Each wheel of a hand truck is braced by a strut, and this piece joins the strut's upper end to the frame rail. Measure x back from the rail's rear face and y up from the level of the strut's end.
- The strut is box tube 30 × 18 with 2 mm walls. The centre of its end is at x 20.8, y 0, and it runs down and back at 14 degrees to the rail.
- The rail has M5 threads at y 11 and y 58, in a wall 6 mm thick.
- A 25 mm load strap must pass between piece and rail.
- The strut pushes with 1.4 kN along its length, with jolts at every stair.
- It lives outdoors, and 4,000 are needed a year.

At 4,000 a year a permanent mould pays, and the shape has a plug, an angle and a gap that would waste much metal if milled. I gravity die cast it in A356, parted down its middle with 1.5 degrees of draft, and powder coat it.

A plug 25.7 × 13.7 mm at the parting reaches 22 mm into the tube with 0.15 mm of play a side, so the strut needs no weld or screw there. The plug is masked when the piece is coated: 0.06 to 0.1 mm of powder would leave only 0.05 to 0.09 mm a side, too little for a face used as cast. The foot is cast 1 mm proud and milled flat for the rail.

Between the two screws the foot is relieved 9 mm deep over 30 mm, which passes the strap. The screws then sit on either side of the gap. Their heads are sunk from behind to seats 9 mm from the rail, so M5 × 16 screws reach through the whole 6 mm wall. The strut's push loads them mainly in shear, about 0.7 kN each.

CAD program (FreeCAD, mm):

```python
"""Strut fitting."""

import math
import FreeCAD as App
import Part
from FreeCAD import Vector

DRAFT = 1.5
RAIL_D = 34
STRUT_D = 30
STRUT_W = 18
STRUT_WALL = 2
PLUG_L = 22
STRUT_TOP = (54.8, 495)
STRUT_SLOPE = 14
FITTING_SCREWS = (506, 553)
CAST_STOCK = 1
U = Vector(1, 0, 0)


def sin(angle):
    return math.sin(math.radians(angle))


def cos(angle):
    return math.cos(math.radians(angle))


def swung(point, angle):
    return point[0] * cos(angle) - point[1] * sin(angle), point[0] * sin(angle) + point[1] * cos(angle)


def outline(points, z=0, inset=0):
    """A wire at height z through corners (x, y) or (x, y, radius), drawn in by inset."""
    clockwise = sum(a[0] * b[1] - a[1] * b[0] for a, b in zip(points, [*points[1:], points[0]])) < 0
    points = points[::-1 if clockwise else 1]
    places = [Vector(p[0], p[1], z) for p in points]
    corners = []
    for i, place in enumerate(places):
        before = (place - places[i - 1]).normalize()
        after = (places[(i + 1) % len(places)] - place).normalize()
        turn = before.cross(after).z  # positive at an outward corner
        corner = place + (after - before) * (inset / turn)
        if len(points[i]) > 2:
            radius = points[i][2] - math.copysign(inset, turn)
            half_angle = before.getAngle(after) / 2
            tangent = radius * math.tan(half_angle)
            inward = (after - before).normalize()
            middle = corner + inward * (radius / math.cos(half_angle) - radius)
            corners.append((corner - before * tangent, middle, corner + after * tangent))
        else:
            corners.append((corner,))

    edges = []
    for i, corner in enumerate(corners):
        edges.append(Part.LineSegment(corners[i - 1][-1], corner[0]).toShape())
        if len(corner) > 1:
            edges.append(Part.Arc(*corner).toShape())
    return Part.Wire(edges)


def drafted(points, half):
    """An outline on the die's parting, drawn out both ways."""
    inset = half * math.tan(math.radians(DRAFT))
    upper = Part.makeLoft([outline(points), outline(points, half, inset)], True, True)
    lower = upper.mirror(Vector(0, 0, 0), Vector(0, 0, 1))
    return upper.fuse(lower).removeSplitter()


def strut_end(place, slope, across, along):
    """A point beside the strut's end; along runs up the strut."""
    x, y = swung((across, along), slope)
    return place[0] + x, place[1] + y


def strut_plug(place, slope, way):
    """The tongue that stands in the strut's end."""
    half = STRUT_D / 2 - STRUT_WALL - 0.15
    shape = [strut_end(place, slope, -half, -3 * way), strut_end(place, slope, half, -3 * way), (*strut_end(place, slope, half, PLUG_L * way), 3), (*strut_end(place, slope, -half, PLUG_L * way), 3)]
    return drafted(shape, STRUT_W / 2 - STRUT_WALL - 0.15)


FITTING_TOP = STRUT_TOP[0] - RAIL_D, 0
FITTING_SEAT = 9  # the screws' heads bear this far from the rail


def fitting_casting():
    """x back from the rail, y up from the strut's end; the notch takes the load strap."""
    stock = -CAST_STOCK
    shape = [(stock, -4), strut_end(FITTING_TOP, STRUT_SLOPE, -STRUT_D / 2 - 0.5, 0), strut_end(FITTING_TOP, STRUT_SLOPE, STRUT_D / 2 + 0.5, 0), (19, 68.5, 16), (stock, 71),
             (stock, 49), (9, 49, 2), (9, 19, 2), (stock, 19)]
    body = drafted(shape, STRUT_W / 2)
    return body.fuse(strut_plug(FITTING_TOP, STRUT_SLOPE, -1)).removeSplitter()


part = fitting_casting()
part = part.cut(Part.makeBox(10, 200, 40, Vector(-10, -60, -20)))
for w in FITTING_SCREWS:
    y = w - STRUT_TOP[1]
    part = part.cut(Part.makeCylinder(2.75, 45, Vector(-5, y, 0), U))
    part = part.cut(Part.makeCylinder(4.75, 40 - FITTING_SEAT, Vector(FITTING_SEAT, y, 0), U))

result = part.removeSplitter()
Part.show(result)
```
